A toy driver's control bar, 4.08 mm thick and 40 mm long, lies in the groove of a block 15 mm wide, and a child could push it out sideways. We need 60,000 pieces a year, one for each side of the block, that a child of 8 slides onto the bar by hand up to the block's face, 7.5 mm from the middle, and that then stay put against a light push. Upright plates stand 7.5 mm behind the bar's axis.

A stop that can sit anywhere on a smooth bar has to grip it. I use a ring with a 4.0 mm bore, 0.08 mm under the bar. A closed ring would make the push depend heavily on the moulding's scatter, so a 1 mm slit through one side lets it spring open. I estimate about 10 N to slide it, still to be tested.

It is PA6, moulded along its bore. The outside is 11 mm, so the edge stays 2 mm clear of the plates behind. At 2.5 mm thick it still gives fingertips something to hold, and sixteen hollows round the rim keep them from slipping. Both edges of the bore have a 0.3 mm chamfer, so it starts on the bar from either side and cannot be fitted the wrong way round.

CAD program (build123d, mm):

```python
"""Locking disc."""

from build123d import *

LEAD_IN = 0.3
AXLE_D = 4
DISC_D, DISC_T, DISC_RIBS = 11, 2.5, 16  # locking discs on the handlebar
DISC_SLIT = 1  # lets a disc spring open, so that it slides on with about 10 N


def ribbed_section(d, count):
    with BuildSketch() as section:
        Circle(d / 2)
        with PolarLocations(d / 2, count, start_angle=180 / count):
            Circle(0.6, mode=Mode.SUBTRACT)
    return section.sketch


with BuildPart() as disc:
    extrude(ribbed_section(DISC_D, DISC_RIBS), amount=DISC_T / 2, both=True)
    Hole(AXLE_D / 2)
    chamfer([e for e in disc.edges().filter_by(GeomType.CIRCLE) if e.is_closed], LEAD_IN)
    with PolarLocations(DISC_D / 2, 1, start_angle=270 + 180 / DISC_RIBS):
        Box(DISC_D, DISC_SLIT, DISC_T, mode=Mode.SUBTRACT)

result = disc.part
```
